One shaft carries everything that turns in a servo motor: 58 N m peak, 3,000 rpm, and a 730 N belt pull at −25. Stations run rearward from the mounting face.

- −50 to 0: customer's hub, 24 k6, key 8 x 7 x 40 in the middle, M8 centre thread.
- 1 to 8: lip seal, 30.
- 11 to 27: bearing, bore 30, with a 0.5 mm shim on each side; 1.5 mm circlip in front, at 9.
- 27.5 to 68: brake hub, bore 30, from the front; key 8 x 7 x 32 centred at 49.
- 94 to 278: steel rotor cores with a brass ring at each end, bore 35, cores 65 outside over 168 mm, from the rear.
- 306 to 321: bearing, bore 25; 1.2 mm circlip behind.
- 326 to 366: tachometer hub, bore 17; key 5 x 5 x 20 centred at 344; then an M16 x 1.5 nut, 19.6 high.
- 424 to 434: coupling, bore 8, against a shoulder.

C45 bar is turned between chuck and centre, and the seats are ground. A square-mouthed M8 hole and a blank tail would take no centre, so the M8 hole opens in a 60° cone 12.2 wide at the face, with its thread starting 6 deep behind an 8.4 recess, and the tail has a 60° centre hole, 2 drill and 4.25 wide. Diameters fall from a 40 collar toward both ends, so every piece slides on over smaller steps, save the brake hub: it crosses the front bearing's seat, which is as thick as its own, and so goes on warm. The collar stops the brake hub on one side and the rotor on the other.

The drive end is the weakest place. Its keyway leaves 20 mm, where 58 N m gives 37 MPa of shear and the belt at most 23 MPa of bending.

The rotor seat is 35.04. That 0.04 mm squeeze presses with about 84 MPa, and 84 × π × 35² × 168 × 0.12 / 2 is over 3,000 N m, so the cores need no key. The bearing seats are 0.01 over size. The seal track in front is 0.04 under, so the bearing passes it freely. But the lip rubs there at π × 0.03 × 50 = 4.7 m/s, and above 4 m/s it needs a track of 55 HRC. Plain C45 bar is below 25 HRC, and the lip would wear a groove in it. So the track is induction-hardened to 55 HRC from 1 to 8, about 1 mm deep, and ground afterwards, which takes out the warp.

All three keyways lie in line and are milled in one setting. A relief behind the tachometer's seat lets the M16 thread run out, and the nut clamps the hub against its shoulder.

The part in build123d (millimetres):

```python
"""Shaft."""

import math
from build123d import *

PRESS = 0.04
LEAD = 0.5  # lead-in chamfer
PITCH = {2.5: 0.45, 3: 0.5, 4: 0.7, 5: 0.8, 6: 1, 8: 1.25}
FLANGE_T = 16
FRONT_BEARING, FRONT_BEARING_AT = (30, 62, 16), 11  # 6206, locked
SHIM_T = 0.5
BODY_L = 304
BODY_END = FLANGE_T + BODY_L
STACK_AT = 102
STACK_L = 168
STACK_END = STACK_AT + STACK_L
CORE_BORE = 35
RING_T = 8
BRAKE_HUB_END = 68
NECK_END = 46
REAR_BEARING = (25, 52, 15)
REAR_BEARING_AT = 306
HUB_BORE = 17
HUB_L = 40
DRUM_L = 41
DRUM_AT = BODY_END + NECK_END
KEY_HOLE_AT = 42
ADAPTER_AT = DRUM_AT + DRUM_L
COUPLING_L = 30
COUPLING_HUB_L = 10
COUPLING_AT = ADAPTER_AT + KEY_HOLE_AT + COUPLING_HUB_L / 2 - COUPLING_L
DRIVE_D, DRIVE_L, CENTRE_THREAD, CENTRE_THREAD_DEEP = 24, 50, 8, 19
DRIVE_CENTRE, TAIL_CENTRE = (8.4, 12.2, 6), (2, 4.25, 5)  # 60 degree centre holes: drill, width at the face, depth
K_FIT, FREE_FIT = 0.01, 0.04  # oversize of a k seat, undersize of a slip seat
COLLAR_D, REAR_SHOULDER_D, TAIL_D, TIP_D = 40, 31, 12, 8
NUT_THREAD = 16
NUT_H = 19.6
RELIEF_D = 13.6
RELIEF_W = 3
FRONT_CLIP = dict(groove=28.6, slot=1.6, t=1.5, lug=5, b=3.5)  # DIN 471 30 x 1.5
REAR_CLIP = dict(groove=23.9, slot=1.3, t=1.2, lug=4.4, b=3)  # DIN 471 25 x 1.2
FRONT_CLIP_AT = FRONT_BEARING_AT - SHIM_T - FRONT_CLIP["t"]
HUB_AT = REAR_BEARING_AT + 20
NUT_AT = HUB_AT + HUB_L
SHAFT_END = COUPLING_AT + COUPLING_HUB_L
SHAFT_STEPS = [  # diameter, station at which it ends
    (DRIVE_D + K_FIT, 0),
    (FRONT_BEARING[0] - FREE_FIT, FRONT_CLIP_AT),  # the seal's track, induction-hardened to 55 HRC from 1 to 8, then ground
    (FRONT_BEARING[0] + K_FIT, BRAKE_HUB_END),
    (COLLAR_D, STACK_AT - RING_T),
    (CORE_BORE + PRESS, STACK_END + RING_T + 2),
    (REAR_SHOULDER_D, REAR_BEARING_AT),
    (REAR_BEARING[0] + K_FIT, HUB_AT),
    (HUB_BORE - FREE_FIT, NUT_AT - RELIEF_W),
    (NUT_THREAD, NUT_AT + NUT_H + 2.4),
    (TAIL_D, COUPLING_AT),
    (TIP_D - FREE_FIT, SHAFT_END),
]
SHAFT_GROOVES = [  # diameter, station, width
    (FRONT_CLIP["groove"], FRONT_CLIP_AT, FRONT_CLIP["slot"]),
    (REAR_CLIP["groove"], REAR_BEARING_AT + REAR_BEARING[2], REAR_CLIP["slot"]),
    (RELIEF_D, NUT_AT - RELIEF_W, RELIEF_W),
]
DRIVE_KEY = dict(w=8, h=7, length=40, at=-DRIVE_L / 2, floor=DRIVE_D / 2 - 4)
BRAKE_KEY = dict(w=8, h=7, length=32, at=49, floor=FRONT_BEARING[0] / 2 - 4)
TACHO_KEY = dict(w=5, h=5, length=20, at=HUB_AT + 18, floor=HUB_BORE / 2 - 3)
KEY_GRIP = 0.03


def tan(degrees):
    return math.tan(math.radians(degrees))


def clock(radius, angle):
    return radius * math.sin(math.radians(angle)), radius * math.cos(math.radians(angle))


def pad_plane(angle, height, z):
    """A face that looks outward at a clock angle, with its y toward the front."""
    return Plane((*clock(height, angle), z), x_dir=(*clock(1, angle + 90), 0), z_dir=(*clock(1, angle), 0))


def outline(points, plane=Plane.XY):
    """A closed outline through (x, y) or (x, y, corner radius)."""
    with BuildSketch() as sketch:
        Polygon(*[p[:2] for p in points], align=None)
        for radius in sorted({p[2] for p in points if len(p) == 3}):
            places = [p[:2] for p in points if p[2:] == (radius,)]
            fillet([v for v in sketch.vertices() if any(math.dist((v.X, v.Y), p) < 1e-6 for p in places)], radius)
    return plane * sketch.sketch


def half_section(*points):
    return outline(points, Plane.XZ)


def tap_drill_depth(size, depth):
    return depth + 2.5 * PITCH[size]


def tapped_hole(size, depth):
    """The room of a blind thread, from z = 0 down, with the tap drill's end."""
    r, deep = (size - PITCH[size]) / 2, tap_drill_depth(size, depth)
    with BuildPart() as hole:
        revolve(half_section((0, 0), (size / 2, 0), (size / 2, -depth), (r, -depth), (r, -deep), (0, -deep - r * tan(20))), Axis.Z)
    return hole.part


def centre_hole(drill, wide, deep):
    """The room of a 60 degree centre hole, from z = 0 down, with the drill's end."""
    r, cone = drill / 2, (wide - drill) / 2 / tan(30)
    with BuildPart() as hole:
        revolve(half_section((0, 0), (wide / 2, 0), (r, -cone), (r, -deep), (0, -deep - r * tan(30))), Axis.Z)
    return hole.part


def shaft_outline():
    """The shaft's turned outline from the drive end, with a lead-in on each step."""
    points, start, before = [], -DRIVE_L, 0
    for (d, end), (after, _) in zip(SHAFT_STEPS, SHAFT_STEPS[1:] + [(0, 0)]):
        points += [(d / 2 - LEAD, start), (d / 2, start + LEAD)] if d - before > 2 * LEAD else [(d / 2, start)]
        points += [(d / 2, end - LEAD), (d / 2 - LEAD, end)] if d - after > 2 * LEAD else [(d / 2, end)]
        start, before = end, d
    return points


with BuildPart() as shaft:
    revolve(half_section((0, -DRIVE_L), *shaft_outline(), (0, SHAFT_END)), Axis.Z)
    for d, at, width in SHAFT_GROOVES:
        revolve(half_section((d / 2, at), (COLLAR_D, at), (COLLAR_D, at + width), (d / 2, at + width)), Axis.Z, mode=Mode.SUBTRACT)
    with Locations(Location((0, 0, -DRIVE_L), (180, 0, 0))):
        add(tapped_hole(CENTRE_THREAD, CENTRE_THREAD_DEEP), mode=Mode.SUBTRACT)
        add(centre_hole(*DRIVE_CENTRE), mode=Mode.SUBTRACT)
    with Locations((0, 0, SHAFT_END)):
        add(centre_hole(*TAIL_CENTRE), mode=Mode.SUBTRACT)
    for key in (DRIVE_KEY, BRAKE_KEY, TACHO_KEY):
        with BuildSketch(pad_plane(0, key["floor"], key["at"])):
            SlotOverall(key["length"], key["w"] - KEY_GRIP, rotation=90)
        extrude(amount=key["h"], mode=Mode.SUBTRACT)

result = shaft.part
```
